The last gear on a fixed 2 mm steel shaft turns a toy's torso by walking round a ring of face teeth on its leg frame. Distances run along the shaft from the bearing face at its inner end. A 10-tooth pinion, module 0.5 and shifted by 0.35, drives this gear from 12.175 mm away with its teeth at 4.05 to 8.3 mm; the stage must give 3.8:1. On the pinion's shaft there also turn a wheel 20.1 mm across, at 0.3 to 3.3 mm, and a flange 14.1 mm across, at 3.35 to 4.05 mm, which can slide 0.15 mm further toward the hood; this gear must clear both. The face ring has 72 teeth of module 0.75, engages from 15.1 to 17.1 mm, and asks for a 14-tooth mate shifted by 0.2. A round hood, 13.8 mm in bore and open toward the ring, surrounds everything beyond 8.7 mm, and a thrust face closes it at 18.55 mm. A clutch limits the torque here to 75 mN m. We need 100,000 a year.

Two gears 6 mm apart must turn as one inside a narrow hood, so I mould wheel, neck and pinion in a single piece of acetal. The wheel has 38 teeth and is 3.5 mm wide. The pinion is 4.5 mm wide, which covers the 2 mm face ring with room for end play.

At the clutch's limit a pinion tooth carries 75/5.25 = 14 N. Over 2 mm of face and a form factor of 0.3 that is about 32 MPa, bearable for acetal at an occasional slip.

The neck is 12.6 mm across, just over the pinion's 12 mm tips, so both rows of teeth release the same way. A solid neck would sink and pull the teeth out of round. It is therefore hollowed from the wheel's side to a wall of about 1.5 mm, with a thin tube left round the shaft. That tube runs on to the inner bearing face, so the gear is guided over 18.25 mm with 0.3 mm of end play. Beside the neighbouring wheel it is only 3.8 mm across, which leaves 12.175 - 10.05 - 1.9 = 0.2 mm.

The flange is not surely cleared. This gear's wheel starts at 4.3 mm, 0.25 mm past it, but each can slide 0.15 mm toward the other, so they can rub. The wheel must start 0.2 mm later, at Z = 7 in the program instead of 6.8. That keeps 0.15 mm between them at worst, and the wheel, then 3.3 mm wide, still meshes over its whole width.

The model, in FreeCAD:

```python
"""Turn gear. Its pinion walks round the crown gear on the leg frame.

Z runs along the shaft toward the hood's closed end: the inner bearing face lies at Z = 2.5, the thrust face at Z = 21.05.
"""

import math
import FreeCAD as App
import Part
from FreeCAD import Vector

FINE = 0.8
PIN = 2
RUN = 0.08
PIN_FREE = PIN + RUN
MODULE = 0.5
WHEEL = 38
CROWN_MODULE = 0.75
CROWN_PINION = 14
CROWN_SHIFT = 0.2
TURN_Z = -8.6
HOOD_END = -29.65


def polar(r, angle):
    return Vector(r * math.cos(math.radians(angle)), r * math.sin(math.radians(angle)), 0)


def slope(angle):
    return math.tan(math.radians(angle))


def peg(d, z0, z1, draft=FINE):
    """A round peg, d across at z0, that narrows toward z1 by the draft (or widens, if it is negative)."""
    base, way, high = Vector(0, 0, z0), Vector(0, 0, math.copysign(1, z1 - z0)), abs(z1 - z0)
    if draft:
        return Part.makeCone(d / 2, d / 2 - high * slope(draft), high, base, way)
    return Part.makeCylinder(d / 2, high, base, way)


def prism(face, z0, z1):
    return face.translated(Vector(0, 0, z0)).extrude(Vector(0, 0, z1 - z0))


def tooth_angle(module, teeth, shift, r):
    """Half the angle that an involute tooth spans at that radius; pressure angle 20 degrees."""
    base, alpha = module * teeth / 2 * math.cos(math.radians(20)), math.radians(20)
    at = math.acos(min(base / r, 1))
    return (math.pi / 2 + 2 * shift * math.tan(alpha) - 0.07) / teeth + math.tan(alpha) - alpha - math.tan(at) + at


def gear(teeth, shift=0, module=MODULE):
    """A spur gear's outline, with a tooth on X. The wheels' teeth are long, so that they stay in mesh with the shafts 0.2 too far apart."""
    root, tip = module * (teeth / 2 + shift - 1.35), module * (teeth / 2 + shift + (0.8 if shift else 1.1))
    foot = max(root, module * teeth / 2 * math.cos(math.radians(20)))
    flank = [(r, math.degrees(tooth_angle(module, teeth, shift, r))) for r in (foot, (foot + tip) / 2, tip)]
    edges = []
    for k in range(teeth):
        at = 360 * k / teeth
        up, down = [[polar(r, at + way * a) for r, a in flank] for way in (-1, 1)]
        edges += [Part.Arc(*up).toShape(), Part.LineSegment(up[2], down[2]).toShape(), Part.Arc(*down[::-1]).toShape()]
        following = polar(foot, at + 360 / teeth - flank[0][1])
        gap = [down[0], polar(root, at + flank[0][1]), polar(root, at + 360 / teeth - flank[0][1]), following] if foot > root else [down[0], following]
        edges += [Part.LineSegment(a, b).toShape() for a, b in zip(gap, gap[1:])]
    return Part.Face(Part.Wire(edges))


end = TURN_Z - HOOD_END - 0.15
wheel = prism(gear(WHEEL), 6.8, 10.3)
wheel = wheel.fuse(peg(12.6, 10.3, end - 4.5))
wheel = wheel.fuse(prism(gear(CROWN_PINION, CROWN_SHIFT, CROWN_MODULE), end - 4.5, end))
wheel = wheel.cut(peg(9.6, 6.8, end - 6.1))
wheel = wheel.fuse(peg(4.6, 6.8, end - 6, draft=-FINE))
wheel = wheel.fuse(peg(3.8, 6.8, 2.65, draft=0)).removeSplitter()
wheel = wheel.cut(peg(PIN_FREE, 2, end, draft=0)).removeSplitter()

result = wheel
Part.show(result)
```
